Two GX12 panel sockets, 12 mm in diameter and 30 mm apart, must point upward at the end of a level stepper motor, in an enclosure that protects their soldered joints and links the cables' screens to the motor's frame. The motor's end has a 24 mm neck on its axis, 3 mm high, from which the leads come through a grommet for a 12 mm hole, and M3 threads 15 mm to each side, 13 mm below and 24 mm above the axis; the end runs warm, so only the neck and spacers may touch it. The leads form bundles of 4 and 3 mm, each with 66 mm of loose length, then a bought P-clip (M4 screw 8 mm beside the bundle) 21.5 mm below solder cups that hang 10 mm under the panel, so that a socket can be drawn out and soldered; 60 a year are needed, and they come off for bakes.

Soldering sets the layout: the box opens away from the motor, so a socket can be worked on in front of it. It is 60 mm wide, 71 mm high and 28 mm deep, with 3 mm walls. Its top is 49 mm above the motor's axis, which puts the solder cups at 49 - 3 - 10 = 36 mm and leaves room for the clips at 14.5 mm.

The clips sit on a boss that rises 9 mm from the floor. That makes its M4 threads blind, so no screw can come through towards the motor. A rib on each side wall gives the lid's M2.5 threads enough metal.

The box is milled from 6061-T6. Inside corners of 4.5 mm radius and 9 mm between boss and ribs let an 8 mm cutter pass. Aluminium also carries the screens' connection: the box is black anodised, but the seats of sockets, spacers and screws are masked and stay bare.

The part in OpenSCAD (millimetres):

```openscad
// Box. The seats of sockets, spacers and screws stay bare, so that the cables' screens reach the motor's frame.
// The z axis is the motor's axis and points away from the motor; z = 0 is the box's outer face towards the motor, and y is up.
// BOX_X, SOCKET_X and LID_X are places along that axis; only their differences count here.
// In SOCKET_YS, BOSS_Z and the lists of screws, y counts across and z upward: they are the solid's x and y.

$fn = 96;
eps = 0.01;

PITCH = [[2, 0.4], [2.5, 0.45], [3, 0.5], [4, 0.7], [6, 1], [8, 1.25]];
CORE = [[2, 1.6], [2.5, 2.05], [3, 2.5], [4, 3.3], [6, 5], [8, 6.8]];
CLEAR = [[2, 2.4], [2.5, 2.9], [3, 3.4], [4, 4.5]];
BOX_X = 304;
LID_X = 332;
BOX_W = 60;
BOX_LOW = -22;
BOX_HIGH = 49;
BOX_WALL = 3;
SOCKET_X = 317;
SOCKET_YS = [-15, 15];
SOCKET_D = 12;
// inside the box
BOX_R = 4.5;
RIB_W = 6;
RIB_L = 24;
LID_TAP = 8;
BOX_SCREWS = [for (y = [-15, 15], z = [-13, 24]) [y, z]];
LID_SCREWS = [for (y = [-25.5, 25.5], z = [2, 18]) [y, z]];
WIRE_D = 12;
BUNDLE_DS = [4, 3];
BAND_W = 10;
BAND_LEG = 8;
// the clips' seat on the box's floor, high enough for blind threads
BOSS_Z = 14.5;
BOSS_L = 24;
BOSS_H = 12;
BOSS_R = 2;
BOSS_TAP = 8;
CLIP_SCREWS = [for (i = [0, 1]) [SOCKET_YS[i] - [-1, 1][i] * (BUNDLE_DS[i] / 2 + BAND_LEG), BOSS_Z]];

length = LID_X - BOX_X;

// A blind thread; its core hole goes three pitches deeper.
module tapped(d, depth) {
    core_depth = depth + 3 * lookup(d, PITCH);
    translate([0, 0, -depth])
        cylinder(d = d, h = depth + eps);
    translate([0, 0, -core_depth])
        cylinder(d = lookup(d, CORE), h = core_depth + eps);
}

module box_outline() {
    translate([-BOX_W / 2, BOX_LOW])
        square([BOX_W, BOX_HIGH - BOX_LOW]);
}

module box_pocket() {
    offset(r = BOX_R) offset(delta = -BOX_R)
        difference() {
            offset(delta = -BOX_WALL) box_outline();
            for (side = [-1, 1])
                translate([side * BOX_W / 2, (LID_SCREWS[0][1] + LID_SCREWS[1][1]) / 2])
                    square([2 * (BOX_WALL + RIB_W), RIB_L], center = true);
        }
}

module clip_boss() {
    translate([0, BOSS_Z])
        offset(r = BOSS_R)
            square([BOSS_L - 2 * BOSS_R, BAND_W - 2 * BOSS_R], center = true);
}

difference() {
    union() {
        difference() {
            linear_extrude(length) box_outline();
            translate([0, 0, BOX_WALL])
                linear_extrude(length) box_pocket();
        }
        linear_extrude(BOSS_H) clip_boss();
    }
    for (p = CLIP_SCREWS)
        translate([p[0], p[1], BOSS_H])
            tapped(4, BOSS_TAP);
    translate([0, 0, -eps])
        cylinder(d = WIRE_D, h = BOX_WALL + 2 * eps);
    for (p = BOX_SCREWS)
        translate([p[0], p[1], -eps])
            cylinder(d = lookup(3, CLEAR), h = BOX_WALL + 2 * eps);
    for (p = LID_SCREWS)
        translate([p[0], p[1], length])
            tapped(2.5, LID_TAP);
    for (y = SOCKET_YS)
        translate([y, BOX_HIGH + eps, SOCKET_X - BOX_X])
            rotate([90, 0, 0])
                cylinder(r = SOCKET_D / 2 + 0.1, h = BOX_WALL + 2 * eps);
}
```
